An electrical connector sits on top of a router spindle's housing, over the hole for the motor's leads. This part keeps fine dust out of the joint. In mm, from the midpoint between the connector's two screws: x back, y across.
- Connector foot, flat: corners at (−15, ±12.6), (0, ±21.6) and (16, ±12.6), rounded by 2, 5 and 1. It is open from x −12 to 11, y ±10.4.
- M3 screws at y ±15.
- To stay uncovered on the housing: a grommet, 13 across, at (4, −2), and an earth screw with an 8 mm washer at (−7.5, 0).
- The housing is flat but not ground, and reaches 80 °C; some oil mist.
- 3,000 a year.

Two flat faces and a light screw load call for a soft flat sheet. NBR stands the oil mist and the warmth, and 1 mm is thick enough to take up an unground face. Squeezed to 0.85 mm, it gives 15%, and the connector still sits firmly.

The outline is that of the foot, so nothing sticks out and the gasket lines itself up by eye. One window, from x −11.8 to 11 and 20 mm wide, leaves both the grommet and the earth screw free. A separate hole for each would leave hardly any rubber between them.

The two screw holes are 3.4 mm. The narrowest web, at the front, is 3.2 mm wide, which a steel-rule die cuts cleanly and which does not tear when the gasket is laid in place.

The model, in build123d:

```python
"""Gasket."""

from build123d import *

EAR_PITCH = 30
M3_HOLE = 3.4
GASKET_T = 1
FOOT = [(-15, -12.6, 2), (0, -21.6, 5), (16, -12.6, 1), (16, 12.6, 1), (0, 21.6, 5), (-15, 12.6, 2)]
CHAMBER_END = 11
GASKET_WINDOW = [(-11.8, -10, 1.5), (CHAMBER_END, -10, 1.5), (CHAMBER_END, 10, 1.5), (-11.8, 10, 1.5)]


def rounded(corners):
    """A polygon of (x, y, corner radius)."""
    with BuildSketch() as shape:
        Polygon(*[c[:2] for c in corners], align=None)
        for x, y, r in corners:
            if r:
                fillet(shape.vertices().sort_by_distance((x, y, 0))[0], r)
    return shape.sketch


with BuildPart() as gasket:
    with BuildSketch():
        add(rounded(FOOT))
        add(rounded(GASKET_WINDOW), mode=Mode.SUBTRACT)
        with GridLocations(0, EAR_PITCH, 1, 2):
            Circle(M3_HOLE / 2, mode=Mode.SUBTRACT)
    extrude(amount=GASKET_T)

result = gasket.part
```
